A power module's circuit board stands in a steel channel, and its mains side must be kept from the metal below and beside it. Datum: channel middle, module front, channel floor (x, y, z), in mm.

- Board: 68 wide, y 30 to 184, underside at z 3.2; solder pins reach 1 lower. Mains and 400 V parts lie ahead of y 150.
- Free width between the lid's flanges: x ±35.15. The channel's own corners curve inward from there.
- Lid lining at z 37.85.
- Standoffs, 4.2 thick: (±30, 35), (±28, 179), (30, 81).
- Two heat pads, 30 x 7, must touch the channel floor at (-15, 93) and (-15, 152.5).
- A moving latch is fixed to the right wall as far back as y 61.
- Flame class V0, warm air.
- 60,000 a year.

The pins hang only 2.2 mm above bare steel, so the gap needs a solid barrier that takes almost no height. A 0.25 film of V0 polycarbonate does it, self-adhesive, cut on a steel-rule die.

The same film is folded up hot to line both walls as far as y 150, where the high voltage ends. The left wall starts at y 40, the right one at y 62, clear of the latch. They stand 0.05 inside the lid's flanges and end 0.55 below its lining.

Round holes for the four corner standoffs would leave webs of 2.5 or less to the film's edges, which tear when the waste is stripped. Those corners are open notches instead. They run 1 past the film's ends, the rear two to y 185. If those stopped level with the film's end at y 184, their rounded corners would leave a feather-thin point 1 mm long at x ±25, which a steel rule can't cut cleanly. The middle standoff gets a 5 mm hole, since the folded wall carries on beside it.

The pads' openings are 0.3 larger all round, so that the pads sit on steel and not on film.

The part in CadQuery (millimetres):

```python
"""Insulator. It lines the floor, and both walls beside the mains parts."""

import math
import cadquery as cq

T = 0.8  # galvanised sheet of the channel and its lid; bent at an inside radius of one thickness
BEND = 2 * T  # what a bend takes from an outside face
LINER_T = 0.25
MOD_W = 73.5
MOD_H = 40
SHELL_H = MOD_H - 0.3  # from the channel's underside to the top of its lid
MOD_IN = MOD_W / 2 - T
FLAT_X = MOD_IN - BEND
LATCH_END = 61
STANDOFF_D = 4.2
CORNER_SCREWS, MIDDLE_SCREW = [(-30, 35), (30, 35), (-28, 179), (28, 179)], (30, 81)
GAP_PADS = [(-15, 93), (-15, 152.5)]
GAP_PAD = (30, 7)
LINER_X, LINER_Z, LINER_FRONTS, LINER_END = MOD_IN - T - 0.05, SHELL_H - BEND, (40, LATCH_END + 1), 150  # the insulator's walls
BOARD_YS = (30, 184)


def window(u0, u1, v0, v1, r=1):
    """A rounded rectangle between two pairs of edges, as thick as the film."""
    return (
        cq.Workplane("XY")
        .center((u0 + u1) / 2, (v0 + v1) / 2)
        .rect(abs(u1 - u0), abs(v1 - v0))
        .extrude(LINER_T)
        .edges("|Z")
        .fillet(r)
    )


def bent(side, front):
    """Half the floor and the wall on one side, bent from one sheet."""
    r = 3 * LINER_T  # outside radius of the bend
    return (
        cq.Workplane("XZ", origin=(0, front, 0))
        .moveTo(0, 0)
        .lineTo(side * (LINER_X - r), 0)
        .tangentArcPoint((side * LINER_X, r), relative=False)
        .lineTo(side * LINER_X, LINER_Z - T)
        .lineTo(side * (LINER_X - LINER_T), LINER_Z - T)
        .lineTo(side * (LINER_X - LINER_T), r)
        .tangentArcPoint((side * (LINER_X - r), LINER_T), relative=False)
        .lineTo(0, LINER_T)
        .close()
        .extrude(front - LINER_END)
    )


film = window(0.5 - FLAT_X, FLAT_X - 0.5, *BOARD_YS)
for x, y in CORNER_SCREWS:
    back = y + 5 if y < LINER_END else BOARD_YS[1] + 1  # past the film's end, where a rounded corner would leave a thin point
    film = film.cut(window(x - math.copysign(3, x), math.copysign(MOD_W, x), y - 6, back))

for side, front in zip((-1, 1), LINER_FRONTS):
    film = film.union(bent(side, front))

film = film.cut(cq.Workplane("XY").center(*MIDDLE_SCREW).circle(STANDOFF_D / 2 + 0.4).extrude(LINER_T))
for x, y in GAP_PADS:
    dx, dy = GAP_PAD[0] / 2 + 0.3, GAP_PAD[1] / 2 + 0.3
    film = film.cut(window(x - dx, x + dx, y - dy, y + dy))

result = film
```
